- A loose front panel on a wafer dryer is held by four magnetic catches and pulled off by hand. This part is what each magnet grips.
- It sits on the back of the 10 mm PP panel, which rests against the front faces of two steel posts.
- The catch is fixed to the post's side. Its flat pole face is 16 mm wide and 22 mm high, and lies 4 mm behind the panel's back.
- Datum: the middle of the pole face. The post's side is 8 mm from it, and the part must pass beside the post as the panel is put on by hand.
- The panel has a blind M3 thread at this point, 7.2 mm deep.
- Pull: 10 N per catch, 40 N for the panel.
- The bay behind is damp and may be splashed.
- 160 a year.

The part must be magnetic and must not rust. Stainless 430 is both; the common 304 would hardly be attracted.

It is 4 mm thick, the distance from the panel's back to the poles. Thinner, it would leave an air gap and lose pull. Thicker, it would hold the panel off its posts.

The width is 14 mm, which leaves 1 mm to the post's side, so it does not catch when the panel is put on by hand. At 24 mm high it covers the full 22 mm of the poles.

A single countersunk M3 screw holds it through the middle. The countersink is 1.9 mm deep, so the head ends flush and the pole face lies flat on the steel. An M3 × 10 screw then reaches 6 mm into the panel, short of the thread's end.

The outline is cut by laser, with 2 mm corners. The hole is drilled and countersunk, and tumbling removes the burrs.

CAD program (OpenSCAD, mm):

```openscad
// Strike.

$fn = 96;

CATCH_W = 16;
STRIKE_D = 24;
STRIKE_T = 4;
CLEAR_3 = 3.4;  // clearance hole for M3

eps = 0.01;

// A rectangle with corner radius r, from z0 to z1.
module slab(w, h, z0, z1, r) {
    translate([0, 0, z0])
        linear_extrude(z1 - z0)
            offset(r)
                square([w - 2 * r, h - 2 * r], center = true);
}

module drill(d, depth) {
    translate([0, 0, -depth - eps])
        cylinder(d = d, h = depth + 2 * eps);
}

module countersink(m, clear, through) {
    sink = 0.62 * m;
    slope = (1.12 * m - m / 2) / sink;

    drill(clear, through);
    // The cone keeps its slope past the face.
    translate([0, 0, -sink])
        cylinder(r1 = m / 2, r2 = 1.12 * m + slope * eps, h = sink + eps);
}

difference() {
    slab(CATCH_W - 2, STRIKE_D, -STRIKE_T, 0, 2);
    countersink(3, CLEAR_3, STRIKE_T);
}
```
